- Job: the floor of an equipment cabinet; it carries control units and cables.
- Datum: x from the centre line, y from the cabinet's front, z from the floor; mm.
- Rests at z 99 on cross rails at y 510 and 996 (M6 bolts at x ±185) and on four foot plates (M12 studs at x ±298.5, y 72 and 946.5).
- Units, all M4:
  - computer, 3 kg: x 185 ±108, y 700 ±70
  - three drives, 0.8 kg each: x −210 ±79, y 570, 630, 690
  - valve bank, 1.1 kg: x 200 ±98, y 870 ±20
  - small valve: x 30 ±16, y 640
  - generator support, 60 N: x ±125, y 418
  - duct: x 262, y 145 and 385
  - cord clips: x −87, y 640 and 770
- Loose cable bundles cross between the units.
- Room: x ±323.5, y 60.5 to 1008.5.
- 20 a year, indoors.

The pan must hold scattered light units flat over spans of about 440 mm, and every screw must go in from above.

I take 2 mm 5052 sheet, laser cut and folded, because one program cuts all the holes and 20 a year pays for no tool. It is 639 × 944.5 mm.

Both long sides turn up 16 mm. That lifts the section's second moment from about 430 to 4800 mm⁴. Even in mid-span the generator's 60 N would then sag it only 0.3 mm instead of 3.5, if the whole width bends together. It doesn't: the support's screws stand 195 mm in from the flanges, and the 2 mm sheet dips between them. Reckoned as a plate held along its edges, the pan sags about 1 mm under the support, which stands only 92 mm from the middle rail's bolts. That is still flat enough there, but a load like this must not move out to mid-span. The computer, drives and valve bank, 6.5 kg in all, lie spread over the rear span. By the same reckoning they sag it about 1.4 mm, but bow it only about 0.2 mm between one unit's screws.

The bolts get 6.6 mm holes and the feet 13 mm. The 22 unit screws get 5.4 mm holes for M4 clinch nuts, since nobody can reach a loose nut underneath.

Where bundles cross, pairs of 7 × 3 mm slots leave a 6 mm bridge for a cable tie, which saves separate tie mounts.

The model, in FreeCAD:

```python
"""Floor pan."""

import FreeCAD as App
import Part
from FreeCAD import Vector
import math

CLEAR = {3: 3.4, 4: 4.5, 5: 5.5, 6: 6.6}
CLINCH_HOLE = {3: 4.2, 4: 5.4, 5: 6.4}


def pair(half, middle=0):
    return (middle - half, middle + half)


def grid(xs, ys, z=0):
    xs, ys = (v if isinstance(v, (tuple, list)) else [v] for v in (xs, ys))
    return [Vector(x, y, z) for x in xs for y in ys]


def within(origins, places):
    return [origin + place for origin in origins for place in places]


WIDTH = 699
DEPTH = 1010
HALF = WIDTH / 2
DECK_Z = 850
SHEET, THIN, SKIN_T, DECK_T = 2, 1.5, 1, 6  # every bend has an inside radius of one thickness
TUBE = 25
FRAME_X, FRAME_Y, FRAME_Z = HALF - SKIN_T, (34, DEPTH - THIN), (74, DECK_Z - DECK_T)
POST_Y = (FRAME_Y[0] + TUBE / 2, FRAME_Y[1] - TUBE / 2)
CROSS_Y = (POST_Y[0], 510, POST_Y[1])
FOOT_PLATE = 50
FOOT_INSET = 13
FOOT_X = FRAME_X - TUBE - FOOT_PLATE / 2
FOOT_Y = (FRAME_Y[0] + TUBE + FOOT_INSET, FRAME_Y[1] - TUBE - FOOT_PLATE + FOOT_INSET)
RAIL_BOLT_X = pair(185)
PAN_Z = FRAME_Z[0] + TUBE + SHEET
PAN_BOLTS = grid(RAIL_BOLT_X, CROSS_Y[1:], PAN_Z)
DUCT_L = 300
CORD_D = 14
TIE_SLOT = (7, 3)
TIE_SPAN = 9
MAST_LANES = [CROSS_Y[1] + 20 * k for k in (-1, 0, 1)]
CORD_WAY = -100
GRIP_WAY = 30
VALVE_WAY = 61
RIGHT_WAY = 262
CROSS_WAY = 455

# places of the ties and the turn of their slots about z
PAN_TIES = {"cross": (grid((170, 10, -150), CROSS_WAY, PAN_Z), 0),
            "valves": (grid(VALVE_WAY, (530, 690, 810), PAN_Z), 90),
            "vacuum": (grid(GRIP_WAY, (740, 810), PAN_Z), 90),
            "blade": (grid((-140, -30), MAST_LANES[0], PAN_Z), 0),
            "cord": (grid(-185, 880, PAN_Z), 0)}
CORD_CLIPS = grid(CORD_WAY + CORD_D / 2 + 6, (640, 770), PAN_Z)
FLOOR_WAY_SCREWS = grid(RIGHT_WAY, pair(DUCT_L / 2 - 30, 265), PAN_Z) + CORD_CLIPS
RACK_T = 3
RACK_Y = FRAME_Y[0] + TUBE - RACK_T
REST_Y = 405
REST_SCREWS = grid(pair(125), REST_Y + 13, PAN_Z)
COMPUTER_AT, COMPUTER_SCREWS = grid(185, 700, PAN_Z), grid(pair(108), pair(70))
DRIVES_AT, DRIVE_SCREWS = grid(-210, (570, 630, 690), PAN_Z), grid(pair(79), 0)
VALVE_BANK_AT, VALVE_BANK_SCREWS = grid(200, 870, PAN_Z), grid(pair(98), pair(20))
GRIP_VALVE_AT = grid(GRIP_WAY, 640, PAN_Z)
GRIP_VALVE_SCREWS = grid(pair(16), 0)
PAN_SCREWS = (within(COMPUTER_AT, COMPUTER_SCREWS) + within(DRIVES_AT, DRIVE_SCREWS) + within(VALVE_BANK_AT, VALVE_BANK_SCREWS)
              + within(GRIP_VALVE_AT, GRIP_VALVE_SCREWS))


def drill(places, across, depth):
    return [Part.makeCylinder(across / 2, depth, place - Vector(0, 0, depth)) for place in places]


def folded(half, ys, z, t, height):
    """A sheet with its outer face down at z and a flange up along each side; all sizes are outside."""
    def bend(side, r):
        return [Vector(side * (half - 2 * t + r * math.sin(a)), ys[0], z + 2 * t - r * math.cos(a))
                for a in (0, math.pi / 4, math.pi / 2)]

    left, right = bend(-1, 2 * t), bend(1, 2 * t)
    left_in, right_in = bend(-1, t), bend(1, t)
    leg = Vector(0, 0, height - 2 * t)
    profile = [
        Part.LineSegment(left[0], right[0]),
        Part.Arc(*right),
        Part.LineSegment(right[2], right[2] + leg),
        Part.LineSegment(right[2] + leg, right_in[2] + leg),
        Part.LineSegment(right_in[2] + leg, right_in[2]),
        Part.Arc(*right_in[::-1]),
        Part.LineSegment(right_in[0], left_in[0]),
        Part.Arc(*left_in),
        Part.LineSegment(left_in[2], left_in[2] + leg),
        Part.LineSegment(left_in[2] + leg, left[2] + leg),
        Part.LineSegment(left[2] + leg, left[2]),
        Part.Arc(*left[::-1]),
    ]
    wire = Part.Wire([curve.toShape() for curve in profile])
    return Part.Face(wire).extrude(Vector(0, ys[1] - ys[0], 0))


def tie_slots(places, turn, t):
    """A bridge between two slots, for a cable tie."""
    slots = []
    for place in places:
        for y in pair(TIE_SPAN / 2):
            slot = Part.makeBox(TIE_SLOT[0], TIE_SLOT[1], t, Vector(-TIE_SLOT[0] / 2, y - TIE_SLOT[1] / 2, -t))
            slot.Placement = App.Placement(place, App.Rotation(Vector(0, 0, 1), turn)) * slot.Placement
            slots.append(slot)
    return slots


pan = folded(FRAME_X - TUBE - 4, (RACK_Y + 6, FRAME_Y[1] - 2), PAN_Z - SHEET, SHEET, 16)
holes = drill(grid(pair(FOOT_X), FOOT_Y, PAN_Z), 13, SHEET)
holes += drill(PAN_BOLTS, CLEAR[6], SHEET)
holes += drill(PAN_SCREWS + REST_SCREWS + FLOOR_WAY_SCREWS, CLINCH_HOLE[4], SHEET)
for places, turn in PAN_TIES.values():
    holes += tie_slots(places, turn, SHEET)

result = pan.cut(holes)
Part.show(result)
```
